- Turns the upright lead screw that sets a mower's cutting height.
- Datum: the upper face of the screw's lower ball bearing, z = 0, up.
- Gear seat on the screw: 6.96 mm across with a flat 3 mm from the axis, up to a shoulder of 8 mm at z = 10. The gear is fitted from below, before the bearing.
- Bearing: inner ring 8.5 mm outside; its outer ring starts at 13.4 mm.
- Driving pinion: nylon, 20 teeth, module 1, 20 degrees, z 2 to 10, its axis 26 mm away.
- A chassis wall stands 18 mm from the screw's axis.
- Tooth force 12 N, 24 at peak; about 190 rpm, for up to 16 s at a time.
- Dry, inside the sealed chassis.
- 30,000 a year.

An axis distance of 26 mm at module 1 means 52 teeth in all, so this gear has 32. Its tips reach 17 mm, inside the wall at 18.

Acetal runs well against a nylon pinion with little grease, and the load is light: 24 N on 8 mm of face is 3 MPa before the form factor. Moulding gives teeth, bore and flat in one shot.

The bore is 6.92 mm, a light press on the screw, and the flat takes the torque. The shoulder stops the gear from moving up. Below, a short hub reaches to 0.1 mm above the bearing, so the gear can't slide off its seat. The hub is under 12 mm across, so it can touch the inner ring but never the outer one, which stands still.

Both faces are cored 2.7 mm deep. That leaves a web of 2.6 mm and a rim of 2.5, which cool evenly and keep the teeth round.

The part in CadQuery (millimetres):

```python
"""Height gear. z is up; z = 0 is the underside of the teeth, 2 mm above the bearing's upper face."""

import math
import cadquery as cq

BACKLASH = 0.06
LEAD_FLAT = 3
WHEEL_TEETH = 32
GEAR_WIDE = 8


def lean(height, draft):
    return abs(height) * math.tan(math.radians(draft))


def d_shaft(d, flat, start, end):
    """A round with a flat toward +y, so far from the axis."""
    x = math.sqrt((d / 2) ** 2 - flat**2)
    return (
        cq.Workplane("XY", origin=(0, 0, start))
        .moveTo(x, flat)
        .threePointArc((0, -d / 2), (-x, flat))
        .close()
        .extrude(end - start)
    )


def polar(radius, angle):
    return radius * math.cos(math.radians(angle)), radius * math.sin(math.radians(angle))


def toothed(module, teeth, shift=0.0, addendum=1.0, dedendum=1.25, thinner=BACKLASH):
    """The outline of involute teeth of 20 degrees, the first of them on x."""
    pitch, angle = module * teeth / 2, math.radians(20)
    base = pitch * math.cos(angle)
    tip = pitch + module * (addendum + shift)
    root = pitch - module * (dedendum - shift)

    def involute(a):
        return math.tan(a) - a

    def half(r):
        thick = module * (math.pi / 2 + 2 * shift * math.tan(angle)) - thinner
        return math.degrees(thick / (2 * pitch) + involute(angle) - involute(math.acos(min(base / r, 1))))

    start = max(base, root)
    radii = (start, (start + tip) / 2, tip)
    profile = cq.Workplane("XY").moveTo(*polar(root, -half(root)))
    for a in (k * 360 / teeth for k in range(teeth)):
        rising = [polar(r, a - half(r)) for r in radii]
        falling = [polar(r, a + half(r)) for r in radii[::-1]]
        if root < base:
            profile = profile.lineTo(*rising[0])
        profile = profile.threePointArc(*rising[1:]).lineTo(*falling[0]).threePointArc(*falling[1:])
        if root < base:
            profile = profile.lineTo(*polar(root, a + half(root)))
        profile = profile.lineTo(*polar(root, a + 360 / teeth - half(root)))
    return profile.close()


wheel = toothed(1, WHEEL_TEETH, thinner=0.12).extrude(GEAR_WIDE)

# its hub reaches to the bearing
hub = (
    cq.Workplane("XZ")
    .polyline([(3.6, 0), (6, 0), (6 - lean(1.9, 2), -1.9), (3.6 + lean(1.9, 2), -1.9)])
    .close()
    .revolve(360, (0, 0), (0, 1))
)
wheel = wheel.union(hub)

for z in (0, GEAR_WIDE - 2.7):
    wheel = wheel.cut(cq.Workplane("XY", origin=(0, 0, z)).circle(24.5 / 2).circle(12.5 / 2).extrude(2.7))

wheel = wheel.cut(d_shaft(6.92, LEAD_FLAT - 0.02, -2, GEAR_WIDE))

result = wheel
```
